- Stops the front of a desk's worktop from sinking: 400 N may press down at mid-length, 25 mm behind the front edge, and 5 mm is the most it may go down.
- The worktop is a 25 mm board, 475 mm deep, E about 3 GPa. It rests on end boards 1506 mm apart.
- Its underside, 740 mm above the floor, has threaded M6 sockets set flush, in a line 170 mm behind the front edge: one at the centre and others at ±240, ±480 and ±720 mm. The thread starts 3 mm in and ends at 13 mm.
- Other boards begin 218 mm behind the front edge. Two of them, 254 mm either side of the centre, also hold the worktop up.
- Knees need 600 mm of height from the floor.
- The buyer fits it from below with a hex key.
- 600 a year, at low cost.

The board alone has EI of 1.9 × 10⁹ N·mm² and would sink 400 × 1506³/(48 × 1.9 × 10⁹), about 15 mm. A stock steel tube, 50 × 30 × 2 mm and laid flat, adds 9 × 10⁹ and brings this to 2.6 mm. The overhang in front of the tube adds a little more. These sums count on the end boards only. The two boards behind also hold the worktop up, so it sinks less, with or without the tube. A bare worktop may even keep to 5 mm: press one with 400 N before buying tubes, as a pass would save them. The tube takes only 30 mm of height, so 710 mm stays free for knees.

The tube is 1500 mm long, which leaves 3 mm to each end board. Its 50 mm width ends 195 mm behind the front edge, clear of the boards there.

Screws through the full 30 mm height would be long and would squeeze the walls together. Instead, short ones clamp only the upper wall. Each of the seven holes is 6.6 mm there and opened to 13 mm in the lower wall, so that an M6 button head and the key pass through.

S235 is stiff enough, as any steel is. The tube is sawn, drilled in a jig and powder coated, with no welding.

The model, in FreeCAD:

```python
"""Stiffener, drawn upside down: +Z faces the floor. The origin is the tube's middle."""

import FreeCAD as App
import Part
from FreeCAD import Vector

THIN = 18
BAY = 490
INSIDE = 3 * BAY + 2 * THIN  # between the end boards
TUBE_W = 50
TUBE_H = 30
TUBE_WALL = 2
TUBE_L = INSIDE - 6
TUBE_ACCESS = 13
TUBE_BOLTS = [240 * k for k in range(-3, 4)]
LEG_BOLT_HOLE = 6.6


def rounded_bar(width, height, radius):
    bar = Part.makeBox(TUBE_L, width, height, Vector(-TUBE_L / 2, -width / 2, -height / 2))
    long_edges = [e for e in bar.Edges if e.BoundBox.XLength > TUBE_L / 2]
    return bar.makeFillet(radius, long_edges)


bore = rounded_bar(TUBE_W - 2 * TUBE_WALL, TUBE_H - 2 * TUBE_WALL, TUBE_WALL)

tube = rounded_bar(TUBE_W, TUBE_H, 2 * TUBE_WALL).cut(bore)

# bolt holes in the -Z wall, access holes in the +Z wall
for x in TUBE_BOLTS:
    tube = tube.cut(Part.makeCylinder(LEG_BOLT_HOLE / 2, TUBE_H, Vector(x, 0, -TUBE_H)))
    tube = tube.cut(Part.makeCylinder(TUBE_ACCESS / 2, TUBE_H, Vector(x, 0, 0)))

result = tube
Part.show(result)
```
